This piece locks a carrying handle to a turning hub and keeps six holders down. Heights are from the hub's deck.

The hub's cup is 26 mm outside, leans in 0.6 degrees and ends at 19.5. Two opposite tabs on it, 9 mm wide and 3 mm high, reach radius 15.3, undersides at 14. A 20 mm spring pushes up at 21.5 with 22 N. Release must take a 2 mm push, then 60 degrees to the left.

The holders' eyes, from radius 13.2 outward, end at 5 and escape if raised 5 mm. The holders' spines form a ring of 19.8 mm inside radius at height 24.

The handle's stem, 16 mm outside and 13 mm bore, starts at 37. Inside it, at 53, begin a 7 mm boss for a 3.5 × 13 screw from below and four 1.2 mm ribs.

Loads: 60 N pull up to 31.5 mm off the axis, 1 N m either way. Wiped with ethanol; 3,000 a year.

Turning the handle must never open the lock, so the tabs sit in square pockets. A sleeve with 0.1 mm of play round the cup has two windows. Each holds a pocket 9.3 mm wide and 1.5 mm deep, and a way over its edge to an entry groove 60 degrees round. At 1 N m each tab presses 35 N on 1.5 × 2.2 mm of pocket side, 11 MPa, which ABS carries.

The sleeve ends at height 7.5. That stops a holder after 2.5 mm, and still clears the eyes by 0.5 mm when the handle is pushed.

A disc 38.8 mm across closes the holders' ring and takes the spring. From it a hollow neck rises to the stem, then a tongue 12.9 mm in diameter enters the bore. Four slots in its end take the ribs and pass the torque. The off-centre pull bends the tongue to 1,890 / 138 = 14 MPa.

It is injection moulded in ABS, with two small side slides for the windows.

The part in CadQuery (millimetres):

```python
"""Top flange. Its sleeve locks on the hub's tabs and shuts the six eyes in; its slotted tongue is screwed into the handle.

Drawn upright from the sleeve's lower end, which is 7.5 above the hub's deck.
ROTOR_Z, FLANGE_Z and STEM_Z are heights above the bench; HOLDER_H, HOLE_Z, DECK_Z, TAB_Z and SLEEVE_Z are above the hub's underside.
"""

import math
import cadquery as cq

WALL = 2.5
LONG_DRAFT = 0.6  # sleeve, neck and tongue lean by this, like the hub's cup and the stem's bore
PLAY = 0.15  # a side, between mouldings
FIT = 0.1  # a side round the hub's cup; half of it a side at the tongue and its slots
BREAK = 0.3  # chamfer at seams
EDGE = 0.6  # radius of moulded edges
HANDLE_SCREW_D = 3.5
ROTOR_Z = 154.5
HOLDER_H = 112.5
BLEND = 2
HOLE_Z = 91
EYE_H = 5
DECK_Z = HOLE_Z - EYE_H / 2
CUP_D = 26
TAB_ANGLE, TAB_R, TAB_W, TAB_H, TAB_Z = 90, 15.3, 9, 3, 102.5
POCKET_DEPTH, PUSH, TWIST = 1.5, 2, 60
SLEEVE_Z = DECK_Z + EYE_H + PUSH + 0.5  # the flange's sleeve ends here and shuts the eyes in
FLANGE_Z = ROTOR_Z + SLEEVE_Z
FLANGE_H = HOLDER_H - SLEEVE_Z
FLANGE_D, FLANGE_CROWN = 38.8, 0.3
SLEEVE_T = 2.1
NECK_T = 1.8
STEM_T = 1.5
STEM_D = 16
STEM_BORE = STEM_D - 2 * STEM_T
STEM_Z = 280
NECK_FILLET = 3.5
BOSS_Z = 16
KEYS, KEY_T, KEY_H = 4, 1.2, 4  # the boss's ribs key into the flange's tongue


def tan(degrees):
    return math.tan(math.radians(degrees))


def corner(point):
    return cq.selectors.NearestToPointSelector((*point, 0))


def cup_r(z):
    """The outside radius of the hub's cup."""
    return CUP_D / 2 - (z - DECK_Z) * tan(LONG_DRAFT)


def bayonet_window():
    """Through the flange's sleeve: a tab's pocket, and its way over the tooth to the entry groove."""
    side, floor = TAB_W / 2 + PLAY, TAB_Z - SLEEVE_Z
    twist = math.radians(TWIST)
    reach = TAB_R * math.sin(twist) - TAB_W / 2 * math.cos(twist) + 0.5  # just past the groove's nearer corner
    tooth, ceiling = floor + POCKET_DEPTH, floor + TAB_H + PUSH + 0.5
    # drawn at the outer end, narrowing inwards; true to size at the cup's radius
    outer = CUP_D * 5 / 4
    grow = 2 * (outer - CUP_D / 2) * tan(LONG_DRAFT)
    window = (
        cq.Workplane("ZY", origin=(outer, 0, 0))
        .moveTo((floor + ceiling) / 2, 0)
        .rect(ceiling - floor + grow, 2 * side + grow)
        .extrude(CUP_D, taper=LONG_DRAFT)
        .moveTo((tooth + ceiling) / 2, -reach / 2)
        .rect(ceiling - tooth + grow, reach + grow)
        .extrude(CUP_D, taper=LONG_DRAFT)
    )
    return window.rotate((0, 0, 0), (0, 0, 1), TAB_ANGLE)


r, neck, tongue, bore = FLANGE_D / 2, STEM_D / 2, STEM_BORE / 2 - FIT / 2, cup_r(SLEEVE_Z) + FIT
under, joint = FLANGE_H - WALL, STEM_Z - FLANGE_Z
seat, lean, groove = joint + BOSS_Z, under * tan(LONG_DRAFT), (2 * (TAB_R + 2 * PLAY), TAB_W + 4 * PLAY)
top, crown = seat + KEY_H, tongue - (BOSS_Z + KEY_H) * tan(LONG_DRAFT)
foot = (neck + (joint - FLANGE_H) * tan(LONG_DRAFT), FLANGE_H + FLANGE_CROWN)
root, mouth, step = (bore + SLEEVE_T + lean, under), (neck - NECK_T + 0.2, under), (neck - NECK_T, joint - WALL)
screw = HANDLE_SCREW_D / 2 + PLAY

# round the entry grooves
walls = (
    cq.Workplane("XY")
    .placeSketch(
        cq.Sketch()
        .rect(groove[0] + 2 * SLEEVE_T, groove[1] + 2 * SLEEVE_T, angle=TAB_ANGLE - TWIST)
        .vertices()
        .fillet(3)
    )
    .extrude(under, taper=-LONG_DRAFT)
    .cut(cq.Workplane("XY").circle(bore + SLEEVE_T / 2).extrude(under))
)

outline = [
    (bore, 0), (bore + SLEEVE_T, 0), root, (r, under), (r, FLANGE_H), foot, (neck, joint), (tongue, joint), (crown, top),
    (crown - STEM_T, top), (crown - STEM_T - 0.1, seat), (screw, seat), (screw, seat - WALL), (crown - STEM_T, seat - WALL),
    (tongue - STEM_T, joint - 1), step, mouth, (bore - lean, under),
]
section = cq.Sketch().face(cq.Wire.makePolygon([cq.Vector(x, z, 0) for x, z in outline], close=True))
section.reset().vertices(corner(foot)).fillet(NECK_FILLET)
section.reset().vertices(corner(mouth)).fillet(BLEND)
for point in ((r, FLANGE_H), root, step, (bore - lean, under)):
    section.reset().vertices(corner(point)).fillet(EDGE)
for point in ((neck, joint), (bore, 0), (crown, top)):
    section.reset().vertices(corner(point)).chamfer(BREAK)
section.reset()

flange = cq.Workplane("XZ").placeSketch(section).revolve(360, (0, 0, 0), (0, 1, 0)).union(walls)

# the tabs' entry grooves
grooves = (
    cq.Workplane("XY")
    .placeSketch(cq.Sketch().rect(*groove, angle=TAB_ANGLE - TWIST).vertices().fillet(EDGE))
    .extrude(under, taper=LONG_DRAFT)
)
flange = flange.cut(grooves)

window = bayonet_window()
for angle in (0, 180):
    flange = flange.cut(window.rotate((0, 0, 0), (0, 0, 1), angle))

# slots for the handle's keys
slots = (
    cq.Workplane("XY", origin=(0, 0, seat))
    .polarArray(crown - STEM_T / 2, 0, 360, KEYS)
    .rect(2 * STEM_T, KEY_T + FIT)
    .extrude(KEY_H, taper=-LONG_DRAFT)
)
flange = flange.cut(slots)

result = flange
```
